One part must carry a lamp under a wafer's edge and also hold the sensor's post, so that lamp and sensor stay in line. Datum: the sensing point projected onto the deck, with x towards the wafer's centre.

The lamp board, 43 x 26 mm, lies at height 35.5 with a window frame on top. Two M3 screws at y ±9 come down through both. A small plug hangs under the board, and its lead leaves through a cable hole in the deck at the datum.

The post is 18 x 13 mm, centred on y 0, with its front face at x -22. It has M3 threads in its +y side at x -25, heights 7.5 and 27.5, and weighs about 0.2 kg with its head. It is lowered in last, from above, and screwed from the +y side. The deck can be drilled to suit. 200 a year.

The post needs two faces to push against, so I make the support a block with a corner. Its end at x -22 meets the post's front. A cheek 16 mm long and 6.5 mm thick runs along the post's side and takes the two M3 screws. The post drops in freely and is then pulled against the cheek.

The block is 44 x 26 mm and 35.5 mm high, milled from one piece of 6061 so that board and post share the same datum. A duct of 28 x 11 mm runs straight through for plug and lead, and still leaves 2 mm of metal beside the threads at y ±9.

Two M3 screws from under the deck hold the block on one diagonal, and two 3 mm dowels locate it on the other. It can come off and return to the same place. The block is anodised.

CAD program (CadQuery, mm):

```python
"""Lamp support."""

import cadquery as cq

PITCH = {1.6: 0.35, 2: 0.4, 2.5: 0.45, 3: 0.5, 4: 0.7, 5: 0.8, 6: 1, 8: 1.25}
CLEARANCE = {1.6: 1.8, 2: 2.4, 2.5: 2.9, 3: 3.4, 4: 4.5}
DOWEL = 3
DOWEL_DEPTH = 6
DOWEL_TIGHT = 0.02
DOWEL_SEAT = DOWEL - DOWEL_TIGHT
SUPPORT_THREAD = 8
PLATE = 6.5
DECK_LOW = 94
DECK_TOP = DECK_LOW + PLATE
AXIS = (63.5, 0)
WAFER_D = 300
POST_FRONT = -108.5
POST_W = 13
SENSE_X = AXIS[0] - WAFER_D / 2
POST_SCREWS = [(-111.5, 108), (-111.5, 128)]
LAMP_W = 26
LAMP_LOW = 136
LAMP_DUCT = (28, 11)
LAMP_SCREW_Y = 9
LAMP_FOOT_X = 17.5
SUPPORT_L, CHEEK_L, LAMP_FOOT_Y = 2 * (SENSE_X - POST_FRONT), 16, 8
DOWN = (0, 0, -1)
LAMP_FEET, LAMP_DOWELS = ([(SENSE_X + s * LAMP_FOOT_X, s * side * LAMP_FOOT_Y) for s in (-1, 1)] for side in (-1, 1))
LAMP_SCREWS = [(0, s * LAMP_SCREW_Y) for s in (-1, 1)]


def bore(body, plane, points, d, depth):
    """Blind holes from a plane whose normal points into the body."""
    return body.cut(cq.Workplane(plane).pushPoints(points).circle(d / 2).extrude(depth))


def tapped(body, plane, points, size, depth):
    """A blind thread, with its core hole three pitches deeper."""
    body = bore(body, plane, points, size, depth)
    return bore(body, plane, points, size - PITCH[size], depth + 3 * PITCH[size])


def reamed(body, plane, points, d, depth):
    """A blind dowel hole, with the drilled room that the reamer needs under it."""
    body = bore(body, plane, points, d, depth)
    return bore(body, plane, points, round(d - 0.2, 1), depth + 0.9)


SUPPORT_H = LAMP_LOW - DECK_TOP
TOP = cq.Plane(origin=(0, 0, SUPPORT_H), xDir=(1, 0, 0), normal=DOWN)
NORTH_SIDE = cq.Plane.named("XZ", origin=(0, LAMP_W / 2, 0))

cheek = (
    cq.Workplane("XY", origin=(-SUPPORT_L / 2, POST_W / 2, 0))
    .box(CHEEK_L, (LAMP_W - POST_W) / 2, SUPPORT_H, centered=False)
    .translate((-CHEEK_L, 0, 0))
)
duct = cq.Workplane("XY").slot2D(*LAMP_DUCT).extrude(SUPPORT_H)

support = cq.Workplane("XY").rect(SUPPORT_L, LAMP_W).extrude(SUPPORT_H).union(cheek).cut(duct)
support = tapped(support, TOP, LAMP_SCREWS, 3, SUPPORT_THREAD)
support = tapped(support, "XY", [(x - SENSE_X, y) for x, y in LAMP_FEET], 3, SUPPORT_THREAD)
support = reamed(support, "XY", [(x - SENSE_X, y) for x, y in LAMP_DOWELS], DOWEL_SEAT, DOWEL_DEPTH)
support = bore(
    support,
    NORTH_SIDE,
    [(x - SENSE_X, z - DECK_TOP) for x, z in POST_SCREWS],
    CLEARANCE[3],
    (LAMP_W - POST_W) / 2,
)

result = support
```
